One stroke of this lever, with at most 10 N at the finger, locks the cell in a spectrophotometer's holder; 1,000 a year are needed. It drives a 6 mm shaft, 7.3 mm proud of the holder's side wall, through a 2 mm pin 5.1 mm out, and points toward the cell, 8° below the horizontal when open (the pin then at 53°, rising away from the cell) and 88° below when locked, with a plate 42 mm under the axis and a knob 22.9 mm out from the wall. An arc groove in the wall, 5.2 mm wide, 1.2 mm deep and 8 mm from the axis, stops the centre of a 5 mm lug on it at 7° above and 73° below the horizontal, with a dimple at each end for a 3 mm ball on a spring 2.9 mm across; it must survive a 50 N shove at either end.

A long lever keeps the finger's force low, and 41.5 mm is nearly all that the 42 mm above the plate allows. It is milled from 6061-T6, which yields near 276 MPa, and anodised black. A 5 mm lug, set 15° from the lever's line to suit the groove, reaches 1 mm into it and stops both strokes. A 50 N shove loads the lug with 50 x 41.5 / 8 = 259 N, which bends it at 259 x 3.4 / 10.5 mm³ = 84 MPa. The detent's ball and spring sit in a 3.1 mm bore inside the lug, so the groove that stops the lever also guides the ball to its dimples. The arm is 4.4 mm thick, and only the last 20 mm widen to 11 mm, as a pad for the thumb. Where the pad begins, the neck measures 4.4 x 3.4 mm and sees 50 x 20 / 8.5 mm³, just under 120 MPa in bending.

CAD program (OpenSCAD, mm):

```openscad
// Lever, drawn level: the shaft's axis is Z, the arm points along -X to the cell, and +Y is up.
// Z = 0 is the face toward the holder's wall, 2.9 mm off it; +Z runs to the wall.

$fn = 96;

shaft_d = 6;
lever_w = 4.4;
lever_l = 41.5;
lever_hub = 5;
pad_l = 20;
pad_wide = 11;
// spring pin through lever and shaft
cross_d = 2;
cross_l = 10;
cross_z = -lever_w / 2;
cross_angle = 45;
stop_r = 8;
stop_lead = 15;
stop_d = 5;
stop_l = 3.9;
lug_at = [-stop_r * cos(stop_lead), stop_r * sin(stop_lead)];
ball_bore = 3.1;
ball_floor = 1 - lever_w;
eps = 0.01;

function unit(v) = v / norm(v);

// Points of the arc of radius r that rounds corner p between its neighbours a and b.
function rounded(a, p, b, r) =
    let (
        u = unit(a - p),
        v = unit(b - p),
        half = acos(u * v) / 2,
        centre = p + unit(u + v) * r / sin(half),
        start = p + u * r / tan(half) - centre,
        from = atan2(start.y, start.x),
        sweep = sign(u.y * v.x - u.x * v.y) * (180 - 2 * half),
        steps = ceil($fn * abs(sweep) / 360)
    )
    [for (i = [0 : steps]) centre + r * [cos(from + sweep * i / steps), sin(from + sweep * i / steps)]];

// A polygon through (x, y, radius).
module outline(corners) {
    n = len(corners);
    xy = [for (c = corners) [c.x, c.y]];
    polygon([
        for (i = [0 : n - 1])
            each corners[i][2] > 0
                ? rounded(xy[(i + n - 1) % n], xy[i], xy[(i + 1) % n], corners[i][2])
                : [xy[i]]
    ]);
}

module lever_outline() {
    outline([
        [lever_hub, lever_hub, lever_hub - 0.1],
        [-lever_l, 4, 0],
        [-lever_l, 1.5, 0],
        [pad_l - lever_l, 1, 12],
        [lever_hub, -6.7, lever_hub - 0.1]
    ]);
}

// Where the spring pin enters the hub; it can be punched right through.
module lever_hole() {
    translate([0, 0, cross_z])
        rotate([0, 0, cross_angle])
            translate([lever_hub + 1, 0, 0])
                rotate([0, -90, 0])
                    cylinder(d = cross_d, h = cross_l + 4);
}

difference() {
    union() {
        difference() {
            translate([0, 0, -pad_wide])
                linear_extrude(pad_wide)
                    difference() {
                        lever_outline();
                        circle(d = shaft_d);
                    }
            // only the thumb's pad keeps the full width
            translate([pad_l - lever_l, -10, -lever_w - pad_wide])
                cube([10 - (pad_l - lever_l), 20, pad_wide]);
        }
        translate([lug_at.x, lug_at.y, -eps])
            cylinder(d = stop_d, h = stop_l + eps);
    }
    translate([lug_at.x, lug_at.y, ball_floor])
        cylinder(d = ball_bore, h = stop_l - ball_floor + eps);
    lever_hole();
}
```
